Last gear of a robot's forearm roll axis. It turns the hollow forearm tube. Heights z are from the gear case's joint face.

- Tube seat: taper 1:12 from z = 24 to 62, 95.10 mm across at z = 27 and thinner as z grows. Its key is 10 × 8 × 28 mm, centred at z = 44, with its top 50.7 mm from the tube's axis. The tube is of ductile iron, and its bore under the seat is 56 mm.
- An M90 × 2 thread on the tube, from z = 66 to 79, can hold a nut against the wheel.
- Driving pinion: module 2.5, 14 teeth, 25° flanks, profile shift +0.15, from z = 25 to 65, at 150 mm centre distance.
- Another wheel turns below, up to z = 25, and reaches within 57 mm of the tube's axis.
- Torque 1,135 N m lasting, 2,200 peak; 28 rpm; both directions; oil bath.
- The works can't grind teeth. Up to 5 minutes of arc of play is acceptable at this axis.
- 600 a year.

The centre distance fixes the teeth: 2 × 150 / 2.5 − 14 = 106. A shift of −0.15 matches the pinion's.

The peak puts 2,200 / 0.1325 m = 16.6 kN on the teeth. The wheel is 36 mm wide, from z = 27 to 63, so that is 460 N per mm. This calls for hard flanks, hence 16MnCr5, hobbed and then case-hardened. Without a gear grinder the distortion stays, so each tooth is cut 0.08 mm thinner. The start at z = 27 keeps 2 mm off the wheel below.

The bore follows the 1:12 taper but measures 95.00 mm at z = 27, 0.10 less than the seat. Driving the wheel 1.2 mm up the taper takes up that difference. The fit should then hold an estimated 3,250 N m without the key, and it goes on cold. The bore is ground after hardening, true to the teeth. The keyway is broached 0.3 mm clear of the key's top.

The body is a plain disc, quick to turn from hollow bar.

The part in CadQuery (millimetres):

```python
"""Tube wheel."""

import math
import cadquery as cq


def polar(r, angle):
    return r * math.cos(math.radians(angle)), r * math.sin(math.radians(angle))


BACKLASH = 0.16  # in a mesh of that module; half comes off each gear
PRESSURE_ANGLE, SHIFT = 25, -0.15
MODULE, TEETH = 2.5, 106
Z0, Z1 = 27, 63  # measured from the joint face of the gear case
TIP = MODULE * (TEETH / 2 + 1 + SHIFT)
TUBE_WHEEL_BORE = 95
TUBE_TAPER = 1 / 12
TUBE_KEY = (10, 8)  # wide, high


def teeth():
    """Involute teeth; one points along +x."""
    pitch_r, pressure = MODULE * TEETH / 2, math.radians(PRESSURE_ANGLE)
    base_r, root = pitch_r * math.cos(pressure), TIP - 2.25 * MODULE
    thick = MODULE * (math.pi / 2 + 2 * SHIFT * math.tan(pressure)) - BACKLASH / 2

    def half(r):
        roll = math.acos(base_r / r)
        return math.degrees(thick / 2 / pitch_r + math.tan(pressure) - pressure - math.tan(roll) + roll)

    step, middle = 360 / TEETH, 0.6 * root + 0.4 * TIP
    outline = cq.Workplane("XY", origin=(0, 0, Z0)).moveTo(*polar(root, -half(root)))
    for k in range(TEETH):
        angle = k * step
        outline = (
            outline
            .threePointArc(polar(middle, angle - half(middle)), polar(TIP, angle - half(TIP)))
            .threePointArc(polar(TIP, angle), polar(TIP, angle + half(TIP)))
            .threePointArc(polar(middle, angle + half(middle)), polar(root, angle + half(root)))
            .lineTo(*polar(root, angle + step - half(root)))
        )
    return outline.close().extrude(Z1 - Z0)


def wheel_bore(z):
    """A point of the tube wheel's taper, so far from the gear case's joint face."""
    return (TUBE_WHEEL_BORE - TUBE_TAPER * (z - Z0)) / 2, z


def keyway_reach(d, key):
    return d / 2 + 0.4 * key[1] + 0.3


# Tapered bore, chamfered at both ends
bore = (
    cq.Workplane("XZ")
    .polyline([
        (0, Z0),
        (TUBE_WHEEL_BORE / 2 + 1, Z0),
        wheel_bore(Z0 + 1),
        wheel_bore(Z1 - 1),
        (wheel_bore(Z1)[0] + 1, Z1),
        (0, Z1),
    ])
    .close()
    .revolve(360, (0, 0, 0), (0, 1, 0))
)

keyway = cq.Workplane("XY").box(
    keyway_reach(TUBE_WHEEL_BORE, TUBE_KEY), TUBE_KEY[0], 200, centered=(False, True, True)
)

result = teeth().cut(bore).cut(keyway)
```
